- Job: one of two identical boards, bonded face to face, that form the weighted base of a tabletop robot head.
- Datum: centre of the board, top face; the viewer is toward -y.
- Two printed foot frames lie on top. Four tapping screws, 4.2 x 32 mm, hold them at (±54, ±74); washer and frame take 4.5 mm of their length.
- Three legs of the neck screw into brass thread-cutting inserts, 5.5 mm across and 6 mm long, flush with the top at (0, -35) and (±20, 25).
- Load: up to 25 N of pull on an insert when the neck's servo stalls.
- The base must reach at least 60 mm from the neck's axis, at (10, 0), on every side, fit 230 x 280 mm and weigh no more than 1.5 kg in all.
- Dry rooms. 20 a year.

The base has to be wide and fairly heavy, and take screws. Plywood of 18 mm does all three: a board of 204 x 250 mm weighs about 0.6 kg, so the pair stays under 1.5 kg. Its nearest edge is 92 mm from the neck's axis.

A router cuts outline and holes from one side. The four 3 mm pilots go right through, because a 32 mm screw passes the upper board and enters the lower one by 9.5 mm.

The insert holes are 4.2 mm across and 8 mm deep. That leaves 2 mm under a 6 mm insert for chips, and 10 mm of wood below. The lower board has the same three holes and doesn't use them, but one program and one kind of board then serve both places.

The part in CadQuery (millimetres):

```python
"""Base layer. The origin is the centre of its underside, 18 mm below the brief's datum; z points up."""

import cadquery as cq

BASE_W, BASE_L, PLY_T = 204, 250, 18
BASE_PILOT = 3
HOLD_X = 54
HOLD_Y = 74
NECK_LEGS = [(0, -35), (-20, 25), (20, 25)]  # a tripod under the neck's base plate
INSERT_PILOT = 4.2
INSERT_PILOT_DEPTH = 8

result = (
    cq.Workplane("XY")
    .box(BASE_W, BASE_L, PLY_T, centered=(True, True, False))
    .faces(">Z")
    .workplane(origin=(0, 0, PLY_T))
    .rarray(2 * HOLD_X, 2 * HOLD_Y, 2, 2)
    .hole(BASE_PILOT)
    .faces(">Z")
    .workplane(origin=(0, 0, PLY_T))
    .pushPoints(NECK_LEGS)
    .hole(INSERT_PILOT, INSERT_PILOT_DEPTH)
)
```
